This part carries the shin cuff of an exoskeleton's right leg. Datum: the axis of the shank tube, x forward, y toward the other leg, z up, with z = 0 at the cuff's mid-height.

- The tube is 24.95 mm across. It has two 5.1 mm holes on its outer side (−y), at z = ±6.5. Its bore is 18 mm, and the rod that sets the leg's length slides in it past the cuff. The bracket goes on and off over the tube's lower end. Between the two, a plastic rib is glued to the tube's back and stands up to 12.5 mm proud.
- The cuff is a shell of 2.5 mm sheet, 63 mm in outside radius about (22, 87). Four M3 × 10 screws come from inside it, at −36, −12, 12 and 36 degrees from straight ahead, positive toward +y.
- Straps over the shell leave 30 mm of height free in the middle.
- Load: 810 N fore and aft through the shell's centre.
- It must not creep round the tube, and must come off for service.

100 a year.

The load passes 87 mm beside the tube, so it twists the bracket with 810 × 0.087 = 70 N·m. Friction alone shouldn't hold that. The bracket has a slit clamp with one M5 screw, and two more M5 screws reach into the tube's holes as keys. The keys are M5 × 8: their heads sit on a flat 17.4 mm from the axis, so they end at 9.4 mm, 0.4 mm short of the tube's bore. Longer ones would jam the rod.

The collar is open only by its 1.5 mm slit and doesn't pass the glued rib, which is 14 mm wide. So as drawn the bracket misses a need: it can't come off for service unless a glued joint is broken. The rib carries no load, and must be held with double-sided tape instead of glue. For service, the lower leg and the length clamp at the tube's end then come off first; the rib is peeled off, and goes back on fresh tape afterwards.

I mill it from 7075-T6, 26 mm high, which fits between the straps. The collar is 4.5 mm thick round the tube. From it a 10 mm arm follows the shell round the front to 48° past straight ahead, and so backs all four screws. Each has 7.4 mm of thread.

Where the web at the root ends, 52° short of the front, the arm sees 810 N × 54 mm = 44 N·m. Over 26 × 10² / 6 = 433 mm³ that is 101 MPa. The moment falls toward the front, so the arm narrows there to 18 mm. A slot lightens the web.

The model, in CadQuery:

```python
"""Shin bracket right."""

import math
import cadquery as cq

CLEAR = {3: 3.4, 4: 4.5, 5: 5.5, 6: 6.6}
LEAD_IN = 0.4  # chamfer at the mouth of each seat and reamed hole


def polar(radius, degrees, centre=(0, 0)):
    return centre[0] + radius * math.cos(math.radians(degrees)), centre[1] + radius * math.sin(math.radians(degrees))


TUBE_D = 25
TUBE_PLAY = 0.05
COLLAR_H = 26
SLIT = 1.5
LUG_X = -19
CUFF_CENTRE = (22, 87)
CUFF_R = 63
CUFF_ARM = 10
CUFF_SCREWS = (-36, -12, 12, 36)
CUFF_KEYS = (-6.5, 6.5)
CUFF_TIP, CUFF_TIP_H, CUFF_TAPER = 48, 18, (45, 75)  # the arm backs the shell to this angle past the front, and narrows on the way


def heading(a, b):
    """Direction of the tangent from one circle (x, y, r) to the next; a circle with r > 0 lies on the left."""
    return math.degrees(math.atan2(b[1] - a[1], b[0] - a[0]) - math.asin(round((b[2] - a[2]) / math.dist(a[:2], b[:2]), 12)))


def wrap(circle, arriving, leaving, count):
    """Points on a circle, from where a line of one heading meets it to where the next leaves."""
    turn = (leaving - arriving) % 360 - 360 * (circle[2] < 0)
    return [polar(circle[2], arriving - 90 + turn * k / (count - 1), circle) for k in range(count)]


def band(circles):
    """The outline of a band laid anticlockwise round circles; those with r < 0 press it in."""
    arcs = [wrap(c, heading(circles[k - 1], c), heading(c, circles[(k + 1) % len(circles)]), 3) for k, c in enumerate(circles)]
    here = arcs[0][0]
    outline = cq.Workplane("XY").moveTo(*here)
    for start, middle, end in arcs:
        if math.dist(here, start) > 1e-6:
            outline = outline.lineTo(*start)
        outline = outline.threePointArc(middle, end)
        here = end
    return outline.close()


COLLAR_R, LUG_HALF = 17, 9
LUGS = [(-17.5, LUG_HALF + 6, -6), (LUG_X - 3, LUG_HALF - 3, 3), (LUG_X - 3, 3 - LUG_HALF, 3), (-17.5, -LUG_HALF - 6, -6)]

# collar, lugs and cuff arm
tip = (*polar(CUFF_R + CUFF_ARM / 2, CUFF_TIP, CUFF_CENTRE), CUFF_ARM / 2)
pad = [(x, 2.6 - COLLAR_R, 3) for x in (-5, 5)]
piece = band(
    [*LUGS, (0, 0, COLLAR_R), *pad, (*CUFF_CENTRE, CUFF_R + CUFF_ARM), tip, (*CUFF_CENTRE, -CUFF_R), (0, 0, COLLAR_R)]
).extrude(COLLAR_H / 2, both=True)
piece = piece.cut(band([(26, 9, 7), (43, 19, 4.2)]).extrude(COLLAR_H / 2, both=True))

# the arm narrows towards its tip
taper = (
    cq.Workplane("YZ")
    .polyline([
        (CUFF_TAPER[0], COLLAR_H / 2),
        (CUFF_TAPER[1], CUFF_TIP_H / 2),
        (tip[1] + CUFF_ARM, CUFF_TIP_H / 2),
        (tip[1] + CUFF_ARM, COLLAR_H / 2),
    ])
    .close()
    .extrude(2 * CUFF_R)
    .edges("|X").edges("<Z").edges("<Y")
    .fillet(60)
)
piece = piece.cut(taper).cut(taper.mirror("XY"))

# tube seat
seat_r = (TUBE_D - TUBE_PLAY) / 2
seat = (
    cq.Workplane("XZ")
    .polyline([
        (0, COLLAR_H / 2),
        (seat_r + LEAD_IN, COLLAR_H / 2),
        (seat_r, COLLAR_H / 2 - LEAD_IN),
        (seat_r, -COLLAR_H / 2 - 0.3),
        (0, -COLLAR_H / 2 - 0.3),
    ])
    .close()
    .revolve(360, (0, 0), (0, 1))
)
piece = piece.cut(seat)

# clamp screw: clearance in one lug, thread in the other
lug = cq.Workplane("XZ", origin=(LUG_X, 0, 0))
piece = piece.cut(lug.circle(CLEAR[5] / 2).extrude(LUG_HALF))
piece = piece.cut(lug.circle(5 / 2).extrude(-LUG_HALF))

# two screws reach into the tube, so that the cuff can't turn
keys = (
    cq.Workplane("XZ", origin=(0, -COLLAR_R - 0.4, 0))
    .pushPoints([(0, z) for z in CUFF_KEYS])
    .circle(5 / 2)
    .extrude(-5.5)
)
piece = piece.cut(keys)

# cuff screws
for a in CUFF_SCREWS:
    spot = cq.Plane(origin=(*polar(CUFF_R + CUFF_ARM, a, CUFF_CENTRE), 0), xDir=(0, 0, 1), normal=(*polar(1, a), 0))
    piece = piece.cut(cq.Workplane(spot).circle(3 / 2).extrude(-CUFF_ARM - 0.5))

# spot face for the head of the clamp screw
piece = piece.cut(lug.workplane(offset=LUG_HALF).circle(9.5 / 2).extrude(5))

# clamp slit
piece = piece.cut(cq.Workplane("XY").box(30, SLIT, 2 * COLLAR_H).translate((-15, 0, 0)))

result = piece
```
